A hand window in the iron base of a washdown robot needs a lid. The window is 140 wide and 100 high. The machined flat round it is 204 wide and 186 high, and the window's centre lies 18 mm below the flat's centre. Four M6 threads sit 86 to each side of that centre and 76 above and below it.

A rubber sheet gasket, 1 mm thick, goes between and is squeezed to 0.8. Inside the base there is an overpressure of 50 mbar; outside, the lid is hosed daily. It also has to carry two rating labels of 56 x 40 mm where people can read them. The base is painted, and the lid should match it. 100 a year.

The pressure is harmless: 50 mbar on the window gives 140 x 100 x 0.005 = 70 N. What matters is an even squeeze on the gasket. The plate is therefore 8 mm thick, but with only the four screws near the corners, up to 172 mm apart, its edges wouldn't stay straight between them. To squeeze solid rubber of 60 Shore A by a fifth takes at least 0.8 N/mm². On the 58 + 22 mm of gasket above and below the window that makes 64 N per mm of width, and would bow the plate by 5 x 64 x 172⁴ / (384 x 70,000 x 7,680) = 1.4 mm, seven times the squeeze of 0.2. Midway between the screws the gasket would be hardly pressed, and might leak.

The lid therefore has four more holes, one in the middle of each side: 86 to the left and right of the flat's centre, 76 above it and 79 below it. Half the span bows a sixteenth as much, under 0.1 mm. The base's designer is asked for four more M6 threads at these places, 14 deep like the others, and the gasket's designer for four more holes of 6.6. The labels go one on each side of the middle lower screw.

It measures 196 x 180 and stays inside the machined flat. At the narrowest place, under the window, 22 mm of gasket remains, with 7.7 above and below the hole there. The corners have a radius of 8, and the eight holes are 6.6 for M6.

5052 aluminium keeps a plate of this thickness light, resists the wash water and takes the same paint as the base. It is laser-cut and tumbled, which also breaks the edges before painting. The face is left plain: below the middle there is room for both labels side by side between the lower screws.

The model, in build123d:

```python
"""Side plate."""

import math
from typing import Callable, NamedTuple
from build123d import *

class Holes(NamedTuple):
    """Holes at points of a frame. They start at height z and are drilled from the side way; a spot face of diameter sink lies at z, open for rise above."""
    at: Location
    points: list
    z: float
    way: int
    d: float
    depth: float
    kind: str = "through"
    sink: float = 0
    rise: float = 0
    fine: float = 0

    @property
    def pitch(self):
        return self.fine or PITCH.get(self.d, 0)


class Seat(NamedTuple):
    """A round machined face at height z, from radius inner to r, open for rise toward the side way, with a lead-in at its mouth."""
    at: Location
    r: float
    z: float
    way: int
    rise: float
    inner: float = 0
    lead: float = 0


class Rim(NamedTuple):
    """A broken edge of radius r, on a face at height z that looks toward the side way; side is 1 round the outside and -1 round a bore."""
    at: Location
    r: float
    z: float
    way: int
    side: int = 1


class Verge(NamedTuple):
    """A broken edge round a face of any outline. The frame's z looks out of the face; sketch(by) is the outline, drawn in by so much."""
    at: Location
    sketch: Callable


class Motor(NamedTuple):
    flange: float
    corner: float
    plate: float
    pilot: float
    circle: float
    screw: int
    shaft: int
    body: float
    brake: float
    length: float
    cap_r: float
    rotor_r: float


class Drive(NamedTuple):
    """One size of drive cartridge. Its frame: z from the motor's face toward the output, x toward the motor. Screw rings are (thread, radius, count, length)."""
    name: str
    motor: Motor
    module: float
    pinion: int
    gear: int
    rim_r: float
    case_r: float
    hub_r: float
    ring_r: float
    flange_r: float
    sleeve_r: float
    tube_r: float
    bore_r: float
    face: float
    end: float
    rim_screws: tuple
    hub_screws: tuple
    ring_screws: tuple
    gear_screws: tuple

    @property
    def offset(self):
        return self.module * (self.pinion + self.gear) / 2

    @property
    def pocket_r(self):
        return self.module * (self.gear / 2 + 1) + 3


def polar(r, degrees):
    return r * math.cos(math.radians(degrees)), r * math.sin(math.radians(degrees))


def circle_of(r, count, first=None, gap=0):
    """Evenly spaced points, less those within gap degrees of +x."""
    angles = [(180 / count if first is None else first) + 360 * k / count for k in range(count)]
    return [polar(r, a) for a in angles if gap <= a % 360 <= 360 - gap]


def corners(u, v, centre=(0, 0)):
    return [(centre[0] + a * u, centre[1] + b * v) for a, b in ((1, 1), (-1, 1), (-1, -1), (1, -1))]


def frame(origin, z, x):
    return Plane(origin, x_dir=x, z_dir=z).location


def clear(at, points, z, way, thread, depth, rise=0):
    return Holes(at, points, z, way, CLEARANCE[thread], depth, "through", SPOT[thread] if rise else 0, rise)


def tapped(at, points, z, way, thread, depth, through=False, fine=0):
    return Holes(at, points, z, way, thread, depth, "tapped through" if through else "tapped", fine=fine)


def radius_at(profile, z):
    """Of a half section whose z rises."""
    return next(a[0] + (b[0] - a[0]) * (z - a[1]) / (b[1] - a[1]) for a, b in zip(profile, profile[1:]) if a[1] <= z < b[1])


def link_pin(at, r, angle, z, way):
    """For the relieved pin that clocks a bolted joint about its pilot, in one position only. It lies captive between two blind holes."""
    return Holes(at * Rot(0, 0, angle - 90), [(0, r)], z, way, LINK_PIN[0], LINK_PIN[1] / 2 + 1, "reamed")


HERE = Location()
CENTRE = [(0, 0)]
ALONG_X = frame((0, 0, 0), (1, 0, 0), (0, 1, 0))
FLIP = Rot(180, 0, 0)
PITCH = {3: 0.5, 4: 0.7, 5: 0.8, 6: 1, 8: 1.25, 10: 1.5, 12: 1.75, 16: 2, 20: 2.5, 24: 3}
CLEARANCE = {3: 3.4, 4: 4.5, 5: 5.5, 6: 6.6, 8: 9, 10: 11, 12: 13.5, 16: 17.5, 20: 22}
SPOT = {5: 10, 6: 11, 8: 15, 10: 18, 12: 20, 16: 26}
LEAD = 0.8  # lead-in chamfer
EDGE_BREAK = 0.5
LINK_PIN = (8, 20)
LARGE_MOTOR = Motor(flange=140, corner=20, plate=12, pilot=130, circle=165, screw=10, shaft=24, body=210, brake=260, length=300, cap_r=58, rotor_r=42)
MEDIUM_MOTOR = Motor(flange=120, corner=18, plate=12, pilot=110, circle=130, screw=8, shaft=19, body=170, brake=215, length=250, cap_r=48, rotor_r=34)
SMALL_MOTOR = Motor(flange=92, corner=14, plate=10, pilot=80, circle=100, screw=6, shaft=16, body=120, brake=158, length=190, cap_r=36, rotor_r=24)
LARGE = Drive("Large", LARGE_MOTOR, module=2, pinion=27, gear=81, rim_r=214, case_r=150, hub_r=135, ring_r=160, flange_r=188, sleeve_r=55, tube_r=35, bore_r=30, face=88, end=160,
              rim_screws=(10, 202, 16, 35), hub_screws=(16, 112, 10, 60), ring_screws=(12, 175, 16, 45), gear_screws=(6, 46, 6, 25))
MEDIUM = Drive("Medium", MEDIUM_MOTOR, module=2, pinion=22, gear=66, rim_r=160, case_r=120, hub_r=98, ring_r=117, flange_r=142, sleeve_r=43, tube_r=26, bore_r=22, face=80, end=138,
               rim_screws=(8, 150, 16, 30), hub_screws=(12, 87, 10, 60), ring_screws=(10, 129, 16, 35), gear_screws=(5, 35.5, 6, 25))
SMALL = Drive("Small", SMALL_MOTOR, module=1.5, pinion=24, gear=72, rim_r=131, case_r=101, hub_r=83, ring_r=96, flange_r=117, sleeve_r=39, tube_r=23, bore_r=19, face=80, end=138,
              rim_screws=(8, 121, 12, 30), hub_screws=(10, 73, 10, 60), ring_screws=(8, 107, 12, 30), gear_screws=(5, 32, 6, 25))
FIRST_RING_SCREW = {LARGE: 2.5, MEDIUM: 0, SMALL: 0}  # degrees, to the first screw of each size's ring
RING_PORT = Rot(0, 0, 126.25) * Pos(0, 0, LARGE.end - 17) * ALONG_X  # between two screws, at the bottom of axis 1's bath: a pipe leads from it out through the base's wall
DRAIN_SEAT = 225
DRIVE_1 = frame((0, 0, 334), (0, 0, -1), (-1, 0, 0))


def ring_points(s):
    return circle_of(s.ring_screws[1], s.ring_screws[2], FIRST_RING_SCREW[s])


def ring_screws(s, at, grip):
    return clear(at, ring_points(s), grip, 1, s.ring_screws[0], grip)


def ring_pin(s, at, way=-1):
    return link_pin(at, s.ring_screws[1], FIRST_RING_SCREW[s] + 180 / s.ring_screws[2], s.face, way)


BASE_SKIN = [(0, -4), (330.5, -4), (330, 26, 8), (229, 63, 30), (224, 320), (0, 320)]
BASE_TOP, BASE_BOLT_R, BASE_BOLT_SEAT, BOLT_POCKET_R = 316, 285, 28, 25
BASE_SHELF = frame((0, 0, DRIVE_1.position.Z - LARGE.face), (0, 0, -1), (-1, 0, 0))
SIDE_FACE = frame((-238, 0, 165), (-1, 0, 0), (0, -1, 0))
SIDE_PLATE = (196, 180)
SIDE_PLATE_THICK = 8
STOP_BLOCK = (-296, -200, 42, 262, 312)
LIMITER_SEAT = Pos(-264, 0, STOP_BLOCK[4] - 3)
INDEX = Rot(0, 0, 135) * Pos(0, 0, 297)
INDEX_R = 224.5
INDEX_SCREW_ANGLE = 9
INDEX_HEIGHT = 15
INDEX_SCREWS = [tapped(Rot(0, 0, side * INDEX_SCREW_ANGLE) * Pos(0, 0, INDEX_HEIGHT / 2) * ALONG_X, CENTRE, INDEX_R, 1, 3, 11, True) for side in (1, -1)]
BASE_LUG = (-FIRST_RING_SCREW[LARGE] - 180 / LARGE.ring_screws[2], 7, 153, 60, 146)  # direction, half angle, inner radius, z from, z to
PLATE_R = 215
PLATE_SEAT = 10
BASE_CUTS = {
    "foot": Seat(HERE, 340, 0, -1, 8),
    "plate": Seat(HERE, PLATE_R + 1, PLATE_SEAT, -1, PLATE_SEAT),
    "top": Seat(HERE, 230, BASE_TOP, 1, 8),
    "foot rim": Rim(HERE, radius_at(BASE_SKIN, 0), 0, -1),
    "top rim": Rim(HERE, radius_at(BASE_SKIN, BASE_TOP), BASE_TOP, 1),
    "shelf": Seat(BASE_SHELF, LARGE.flange_r + 2, 0, -1, 5),
    "bore": Seat(BASE_SHELF, LARGE.ring_r, 30, -1, 30, lead=LEAD),
    "back face": Seat(BASE_SHELF, 187, 25, 1, 6),
    "ring screws": ring_screws(LARGE, BASE_SHELF, 25),
    "pin": ring_pin(LARGE, DRIVE_1),
    "drain": Holes(DRIVE_1 * RING_PORT, CENTRE, DRAIN_SEAT, 1, 12, 24, "through", 22, 4),
    "bolts": Holes(HERE, circle_of(BASE_BOLT_R, 8), BASE_BOLT_SEAT, 1, 22, BASE_BOLT_SEAT, "through", 2 * BOLT_POCKET_R, 28),
    "dowels": Holes(HERE, circle_of(BASE_BOLT_R, 2), 0, -1, 16, 20, "reamed"),
    "plate screws": tapped(HERE, circle_of(206, 8), PLATE_SEAT, -1, 6, 12),
    "limiter": tapped(LIMITER_SEAT, circle_of(20, 2, 90), 0, 1, 16, 28),
    **{("index", k): h._replace(at=INDEX * h.at) for k, h in enumerate(INDEX_SCREWS)},
    "earth": Holes(HERE, [polar(170, BASE_LUG[0])], BASE_LUG[3] + 2, -1, 6, 11, "tapped", 30, 2),
    "side screws": tapped(SIDE_FACE, corners(86, 76) + [(86, 0), (-86, 0), (0, 76), (0, -79)], 0, 1, 6, 14)}  # near the corners, and in the middle of each side


def outline(points, plane=Plane.XY):
    """A polygon; a third number rounds that corner."""
    face = Face(Wire.make_polygon([(p[0], p[1], 0) for p in points]))
    for u, v, r in (p for p in points if len(p) == 3):
        face = face.fillet_2d(r, [face.vertices().sort_by_distance((u, v, 0))[0]])
    return plane * face


def rounded(width, height, r, centre=(0, 0), plane=Plane.XY):
    return outline([(*p, r) if r else p for p in corners(width / 2, height / 2, centre)], plane)


def turned(profile, at=HERE, mode=Mode.ADD):
    """Revolves a half section (r, z) about the frame's z."""
    revolve(at * outline(profile, Plane.XZ), Axis(at.position, Plane(at).z_dir), mode=mode)


def raised(sketch, z0, z1, at=HERE, mode=Mode.ADD):
    """Extrudes sketches drawn in XY from z0 to z1 of the frame."""
    sketches = sketch if isinstance(sketch, list) else [sketch]
    extrude([at * Pos(0, 0, z0) * s for s in sketches], z1 - z0, dir=Plane(at).z_dir, mode=mode)


def disc(r, centre=(0, 0)):
    return Pos(*centre) * Face(Wire.make_circle(r))


def pilot_drill(h):
    """Diameter and full depth of the drill that goes before a tap or reamer."""
    if h.kind.startswith("tapped"):
        return round(h.d - h.pitch - 0.01, 1) if h.d != 8 else 6.8, h.depth + 2 * h.pitch
    if h.kind.startswith("reamed"):
        return round(h.d) - (0.2 if h.d <= 13 else 0.5), h.depth + 0.5 * (h.kind == "reamed")
    return h.d, h.depth


def machined(*features):
    """Cuts seats, holes and edge breaks."""
    for f in features:
        if isinstance(f, Verge):
            kept = Solid.make_loft([(Pos(0, 0, z) * f.sketch(EDGE_BREAK + z)).outer_wire() for z in (-3, 1)], ruled=True)
            add(f.at * (Solid.extrude(Pos(0, 0, -2.5) * f.sketch(-1.5), (0, 0, 3)) - kept), mode=Mode.SUBTRACT)
            continue
        if isinstance(f, Rim):
            turned([(f.r + f.side * out, f.z + f.way * h) for out, h in ((-1 - EDGE_BREAK, 1), (1, 1), (1, -1 - EDGE_BREAK))], f.at, Mode.SUBTRACT)
            continue
        if isinstance(f, Seat):
            mouth = [(f.r, f.rise - f.lead), (f.r + f.lead, f.rise)] if f.lead else [(f.r, f.rise)]
            turned([(r, f.z + f.way * h) for r, h in [(f.inner, 0), (f.r, 0), *mouth, (f.inner, f.rise)]], f.at, Mode.SUBTRACT)
            continue
        core, deep = pilot_drill(f)
        profile = [(0, f.rise), (f.sink / 2, f.rise), (f.sink / 2, 0)] if f.sink else [(0, 0)]
        profile += [(f.d / 2, 0), (f.d / 2, -f.depth)]
        profile += [(core / 2, -f.depth), (core / 2, -deep), (0, -deep - 0.3 * core)] if "through" not in f.kind else [(0, -f.depth)]
        hole = Solid.revolve(outline(profile, Plane.XZ), 360, Axis.Z)
        add([at * hole for at in mouths(f)], mode=Mode.SUBTRACT)


def mouths(h, lift=0):
    """A place at each hole's mouth, z out of the hole."""
    return [h.at * Pos(u, v, h.z + h.way * lift) * (HERE if h.way > 0 else FLIP) for u, v in h.points]


def flat(sketch, thick, *features, windows=()):
    with BuildPart() as piece:
        raised(sketch, 0, thick)
        if windows:
            raised(list(windows), 0, thick, mode=Mode.SUBTRACT)
        machined(*features)
    return piece.part


def discs(points, d):
    return [disc(d / 2, p) for p in points]


result = flat(rounded(*SIDE_PLATE, 8), SIDE_PLATE_THICK, windows=discs(BASE_CUTS['side screws'].points, CLEARANCE[6]))
```
